- The lever on a robot's steering servo; it pushes the drag link to the front wheels. It swings 35 degrees each way.
- Datum: the servo's axis, with the lever pointing forward at rest.
- Servo output, above: a flat face 34 across, a pilot of 10, four M5 threads on a 22 circle at 45 degrees, and two 5 mm dowels standing 5.5 out, at 11 to the left and right. Their distance scatters by a few tenths.
- Drag link, below: ball centre 62 from the axis and 14 under the lever, on an M8 bolt.
- End stop: a fixed corner 47.5 to the right and 40 forward must be met at 39 degrees.
- Peak torque 60 N m, without play. At full lock the link force reaches 1,220 N.
- Splashed from the road; 100 a year.

Play here would show as wander at the wheels, so the dowels carry the torque and the screws only clamp. Each dowel takes 60 N m / 22 mm = 2,730 N, about 100 MPa on its flank.

The part is 6 mm S235 plate, laser-cut, and zinc-plated after machining against the road's splash; the dowel fits below are sizes after plating. A laser edge isn't good enough for dowels, so dowel holes and eye are machined in one set-up; the pilot and screw holes only give room, and stay as the laser cuts them. One dowel has a round hole of 5.02. The other has a slot 5.02 wide and 6 long, pointing at the axis: it takes up the scatter in distance while its flanks still carry torque. But the round hole ties the lever to its dowel, so the pilot mustn't hold it as well: with the dowels 0.3 too far apart, 0.15 each, a 10.2 pilot hole would give only 0.1 a side, and the lever wouldn't go on. The pilot hole is therefore 11, and the four screw holes are 6 instead of the usual 5.5, so that they give 0.5 a side, as the slot does.

The hub end is 37 wide and the lever tapers to about 20 at the tip. The taper also sets the end stop, since its right edge meets the fixed corner at 39 degrees. At full lock the link, 17 below the plate's middle, twists and bends the 25 wide part beside the bolt to about 150 MPa, against 235.

The model, in build123d:

```python
"""Crank."""

import math
from build123d import *

CRANK_L = 62
CRANK_T = 6
CRANK_PCD = 22
CRANK_DOWEL = 5
CRANK_DOWEL_FIT, CRANK_SLOT_L = CRANK_DOWEL + 0.02, 6
CRANK_PILOT_HOLE, CRANK_SCREW_HOLE = 11, 6  # 0.5 a side round the pilot and the M5 screws, as in the slot: the dowels alone place the lever
DOWN = (Align.CENTER, Align.CENTER, Align.MAX)


def circle_of(d, count, start=45):
    return [(d / 2 * math.cos(a), d / 2 * math.sin(a)) for a in (math.radians(start + k * 360 / count) for k in range(count))]


def outline(*corners, plane=Plane.XY):
    """A sketch through corners (u, v), or (u, v, radius) where they are rounded."""
    area = sum(a[0] * b[1] - b[0] * a[1] for a, b in zip(corners, corners[1:] + corners[:1]))
    with BuildSketch(plane) as sketch:
        Polygon(*[c[:2] for c in (corners if area > 0 else corners[::-1])], align=None)
        for u, v, radius in (c for c in corners if len(c) == 3):
            fillet(sketch.vertices().sort_by_distance((u, v, 0))[0], radius)
    return sketch.sketch


def holes(places, d, depth=None):
    with Locations(*places):
        Hole(d / 2, depth) if depth is None else Cylinder(d / 2, depth, align=DOWN, mode=Mode.SUBTRACT)


with BuildPart() as crank:
    extrude(outline((-18.5, -18.5, 18), (18.5, -18.5, 18), (18.5, 10, 20), (10, CRANK_L + 12, 10), (-10, CRANK_L + 12, 10), (-18.5, 10, 20)), CRANK_T)
    holes([(0, 0)], CRANK_PILOT_HOLE)
    holes(circle_of(CRANK_PCD, 4), CRANK_SCREW_HOLE)
    holes([(-CRANK_PCD / 2, 0)], CRANK_DOWEL_FIT)
    with BuildSketch():  # the second dowel's slot: its flanks carry the torque, its length takes up the scatter of the dowels' distance
        with Locations((CRANK_PCD / 2, 0)):
            SlotOverall(CRANK_SLOT_L, CRANK_DOWEL_FIT)
    extrude(amount=CRANK_T, mode=Mode.SUBTRACT)
    holes([(0, CRANK_L)], 8.2)

result = crank.part
```
